One of two opposed pivots in a robot's elbow. It is fixed in a fork ear and carries one tapered roller bearing.

Positions in mm along the elbow's axis, from the arm's middle plane:
- 31: end face of a central spacer, bore 30, outside 42
- 33 to 41: seal for a 50 shaft
- 44 to 67: bearing cone, bore 55
- 68 to 76: seal for a 70 shaft, lip outward
- 80 to 125: fork ear, bore 70 H7
- from 125: ring nut M70 x 2, 14 wide, against the ear
- 104: seat for the washer (37 across) and 30 mm nut of an M20 tie rod on the axis

The part goes in from outside. No pressing force may pass through the rollers; the tie rod clamps it on the spacer and so sets the preload. Load: 24 kN on the bearing. Greased, dusty. 200 a year.

One stepped part does all these jobs, turned from 42CrMo4 in two chuckings.

The cone's seat is 54.98 mm, so it slides into the bearing, while the 70.04 mm body presses into the ear. The pressing force thus stays between journal and fork. At 67 a shoulder meets the cone. At 31 the journal stops solid on the spacer, whose length then decides the preload. A 29.98 mm spigot reaches 6 mm into the spacer and carries shear across the joint.

The body's leading edge has a 2 mm chamfer, because it meets the outer seal's lip from the front. Behind it, up to 78, the seal's track is 69.97 mm, and passes through the ear with at least 0.03 mm of play. At 70.04 mm it would be forced through all 45 mm of the ear, up to 0.04 mm tight, which can score it and let dust past the lip. A short taper leads from the track up to the press fit, which begins with the ear at 80.

At the ear's face 24 kN acts on a lever of 24.5 mm: 588 N m, or 18 MPa in the 70 mm section with its 22 mm bore. From 104 outward the bore widens to 48, so the tie rod's nut and a socket fit inside. A relief, 1.6 deep, ends the thread just inside the ear.

The part in FreeCAD (millimetres):

```python
"""Near elbow journal."""

import math

import FreeCAD as App
import Part
from FreeCAD import Vector

LEAD_IN = 0.8
PLAY = 0.04
TIGHT = 0.04
CLEAR = {3: 3.4, 4: 4.5, 5: 5.5, 6: 6.6, 8: 9, 10: 11, 12: 13.5, 16: 17.5, 20: 22, 24: 26}
FORK_IN, FORK_OUT = 80, 125
ELBOW_HALF = 76
ELBOW_BEARING = (55, 90, 23)
ELBOW_SEAL = (70, 90, 8)
JOURNAL_D, JOURNAL_WELL, TIE_Z, RING_NUT = 70, 48, 104, (70, 92, 14)
ELBOW_SEAT_Z = ELBOW_HALF - ELBOW_SEAL[2] - 1 - ELBOW_BEARING[2]
INNER_SEAL = (50, 80, 8)
SPACER_HALF = 31
SPIGOT_D, SPIGOT_L = 30, 6  # the elbow's journals reach into the spacer
LIP_LEAD_IN = 2  # the outer seal has its lip outward, so that spent grease can lift it


def chamfered(profile):
    """The points of a turned profile; a third number breaks that corner."""
    points = []
    for k, p in enumerate(profile):
        for q in (profile[k - 1], profile[(k + 1) % len(profile)]) if len(p) == 3 else (p,):
            t = p[2] / math.dist(p[:2], q[:2]) if len(p) == 3 else 0
            points.append((p[0] + (q[0] - p[0]) * t, p[1] + (q[1] - p[1]) * t))
    return points


def half_section(profile):
    """The face that is revolved about z, from (radius, z) corners."""
    points = [Vector(r, 0, z) for r, z in chamfered(profile)]
    return Part.Face(Part.makePolygon(points + points[:1]))


def elbow_journal(nut_z, beyond_fork):
    """Pressed into the fork. It slides in its bearing's cone, so that no pressing force passes through the rollers."""
    seat, r, end = ELBOW_SEAT_Z + ELBOW_BEARING[2], JOURNAL_D / 2, nut_z + RING_NUT[2] + 2
    cone, track = (ELBOW_BEARING[0] - PLAY / 2) / 2, INNER_SEAL[0] / 2
    spigot, tip = (SPIGOT_D - PLAY / 2) / 2, SPACER_HALF - SPIGOT_L
    outside = [
        (spigot, tip, LEAD_IN),
        (spigot, SPACER_HALF),
        (track, SPACER_HALF, 1.5),
        (track, ELBOW_SEAT_Z),
        (cone, ELBOW_SEAT_Z, 1),
        (cone, seat),
        (SEAL_FIT, seat, LIP_LEAD_IN),
        (SEAL_FIT, FORK_IN - 2),
        (FORK_FIT, FORK_IN),
        *beyond_fork,
        (r - 1.6, nut_z - 6),
        (r - 1.6, nut_z - 1),
        (r, nut_z - 1),
        (r, end, 1.5),
    ]
    inside = [
        (CLEAR[20] / 2, tip),
        (CLEAR[20] / 2, TIE_Z),
        (JOURNAL_WELL / 2, TIE_Z),
        (JOURNAL_WELL / 2, end, 1),
    ]
    return outside, inside


FORK_FIT = (JOURNAL_D + TIGHT) / 2
SEAL_FIT = 69.97 / 2  # the outer seal's track slides through the fork's bore, so that pressing can't score it

outside, bore = elbow_journal(FORK_OUT, [(FORK_FIT, FORK_OUT - 6, 1)])

result = half_section([*outside, *bore[::-1]]).revolve(Vector(0, 0, 0), Vector(0, 0, 1), 360)
Part.show(result)
```
